This part joins a crane's wheel block to the upright end face of its carriage, 400 a year, and passes on a 157 kN wheel load that acts parallel to the joint, with the wheel's axle 195 mm out from the face where the block's body is attached. Measuring upward from the body's rail-side face, the carriage has M20 bolts at 41, 148, 255 and 362 mm, each row with one bolt 135 mm either side of the centreline and the row at 362 with two more at 45 mm either side. The body is a hollow steel section, 304.8 mm high from that same datum and 203.2 mm wide, centred; the rail top runs 25 mm below the datum.

The load tries to peel the lower edge off the carriage. With a 20 mm plate the moment is 157 kN × 215 mm = 33.8 kNm. The plate's top 91 mm stand beyond the body and bend too easily to take the thrust, so the block tips about the body's upper wall, 305 mm above the datum. Sharing the moment among the three rows below that wall puts about 46 kN on each of the lowest pair. That bends the plate between bolt and body wall, a lever of 33 mm: over a 94 mm strip about 240 N/mm². A 12 mm plate would pass 600 and yield.

I use S355, because it welds readily to the body. It is plasma cut from 25.4 mm plate, then faced to 20 and drilled after welding, since weld heat pulls the joint face out of flat. The outline is 396 × 340 with 10 mm corners. Its lower edge is flush with the body, clear of the rail. The holes are 22, giving the M20 bolts 2 mm of clearance, and leave at least 23 mm of steel to the edges.

The part in CadQuery (millimetres):

```python
"""Base plate, lying on its joint face: +X is upward on the crane, from the body's rail-side face, and +Z points to the body."""

import cadquery as cq

BASE_L, BASE_W, BASE_T, BASE_R = 396, 340, 20, 10  # faced from 1 in plate after welding
BASE_HOLE, BASE_X, BASE_PITCH_X, BASE_PITCH_Y = 22, 41, 107, 90  # for M20 joint bolts


def base_holes():
    grid = [(i, j) for i in range(4) for j in range(4) if i == 3 or j in (0, 3)]
    return [(BASE_X + i * BASE_PITCH_X, (j - 1.5) * BASE_PITCH_Y) for i, j in grid]


result = (
    cq.Workplane("XY")
    .box(BASE_L, BASE_W, BASE_T, centered=(False, True, False))
    .edges("|Z")
    .fillet(BASE_R)
    .faces(">Z")
    .workplane(origin=(0, 0, BASE_T))
    .pushPoints(base_holes())
    .hole(BASE_HOLE)
)
```
